Two identical shafts in each robot wrist carry the drive of the last axis, each from a mitre gear to a spur gear. Please design one shaft that serves in both places.

Datum: the point where the mitre gears' axes cross, distances along the shaft.
- Mitre gear with its shim: 12 to 30 mm, bore 12 mm with a 4 mm keyway.
- Bearings, 12 × 28 × 8 mm: 30 to 38 and 56 to 64 mm.
- Spur gear: 64 to 83 mm, bore 12 mm with a 4 mm keyway. Its teeth begin at 73 mm.
- The housing is bored to 24 mm between the bearings.
- Another shaft's end comes to 9 mm from the datum, at right angles.
- A cover closes the space at 91 mm.

Both gears must be held along the shaft. Torque peaks at 9 N m, reversing, at up to 4,860 rpm in grease. With 300 robots a year, we need 600.

At 9 N m the keyseats are the weak places. Taking only the 9.5 mm of shaft left under a 2.5 mm deep seat, the shear is 16 × 9,000 / (π × 9.5³) = 53 MPa. The mitre gear also bends the shaft. Its teeth (module 1.5, 22 teeth, 7 mm wide) work at a mean radius of 14 mm and 14 mm from the datum, with 9,000 / 14 = 643 N. At the keyseat's end, 15 mm further on, that makes 9.6 N m and 32 × 9,600 / (π × 9.5³) = 114 MPa, which reverses at every turn. Together they come to √(114² + 3 × 53²) = 146 MPa. Even tripled for the keyseat's notch, to 440 MPa, that stays under the 500 MPa or so that quenched and tempered 42CrMo4 stands in reversed bending.

The shaft is turned from bar, and its 12 mm seats are ground. Between the bearings it grows to 16 mm, from 38 to 56 mm, which gives both inner rings a shoulder and still clears the 24 mm housing.

Each gear is pushed up against its bearing and held by a 12 mm circlip, in grooves at 11 and 83 mm. The shaft runs a little past each groove, from 9.25 to 86.5 mm, so the grooves keep a wall. Both ends stay clear of the crossing shaft and the cover.

Two keyseats, 16 mm long, lie on the same side of the shaft, so one set-up mills both.

The model, in OpenSCAD:

```openscad
/* Cross shaft. */

$fn = 96;

LEAD = 0.5;  // lead-in chamfer
TIGHT = 0.01;  // on a shaft that is pressed in
SHAFT_D = 12;
KEY = [4, 2.5];  // DIN 6885: width, depth in shaft
CIRCLIP = [11.5, 1.1];  // DIN 471: groove, its width
BEARING_T = 8;  // 6001

// The mitre gear's cone has its apex at the origin, and the hub lies toward +z
MITRE_FRONT = 12;
MITRE_BACK = 30;  // behind the shim
MITRE_GROOVE = MITRE_FRONT - CIRCLIP[1];
MITRE_END = MITRE_GROOVE - 1.5 * CIRCLIP[1];  // where its shaft ends, past the circlip

SMALL_KEY = [21, 16];  // middle, length
GEAR_FLOOR_Y = 64;
TRANSFER_Y = 73;
TRANSFER_T = 10;
CROSS_BEARINGS = [MITRE_BACK, GEAR_FLOOR_Y - BEARING_T];
CROSS_LAND = [CROSS_BEARINGS[0] + BEARING_T, CROSS_BEARINGS[1]];
CROSS_LAND_R = 8;
CROSS_END = TRANSFER_Y + TRANSFER_T;
CROSS_TOP = CROSS_END + 3.5;
CROSS_KEYS = [SMALL_KEY, [CROSS_END - 9, SMALL_KEY[1]]];
CROSS_GROOVES = [MITRE_GROOVE, CROSS_END];

// The radius of a seat that is pressed into a bore of this size.
function tight(d) = (d + TIGHT) / 2;

module shaft_body() {
    r = tight(SHAFT_D);
    rotate_extrude()
        polygon([
            [0, MITRE_END],
            [r - LEAD, MITRE_END],
            [r, MITRE_END + LEAD],
            [r, CROSS_LAND[0]],
            [CROSS_LAND_R, CROSS_LAND[0]],
            [CROSS_LAND_R, CROSS_LAND[1]],
            [r, CROSS_LAND[1]],
            [r, CROSS_TOP - LEAD],
            [r - LEAD, CROSS_TOP],
            [0, CROSS_TOP]
        ]);
}

// A shaft's keyseat, toward +x.
module keyseat(middle, length) {
    width = KEY[0];
    translate([SHAFT_D / 2 - KEY[1], 0, middle])
        rotate([90, 0, 90])
            linear_extrude(SHAFT_D / 2)
                hull()
                    for (side = [-1, 1])
                        translate([0, side * (length - width) / 2])
                            circle(d = width);
}

module circlip_groove(low) {
    translate([0, 0, low])
        rotate_extrude()
            translate([CIRCLIP[0] / 2, 0])
                square([(SHAFT_D + 2 - CIRCLIP[0]) / 2, CIRCLIP[1]]);
}

difference() {
    shaft_body();
    for (key = CROSS_KEYS)
        keyseat(key[0], key[1]);
    for (groove = CROSS_GROOVES)
        circlip_groove(groove);
}
```
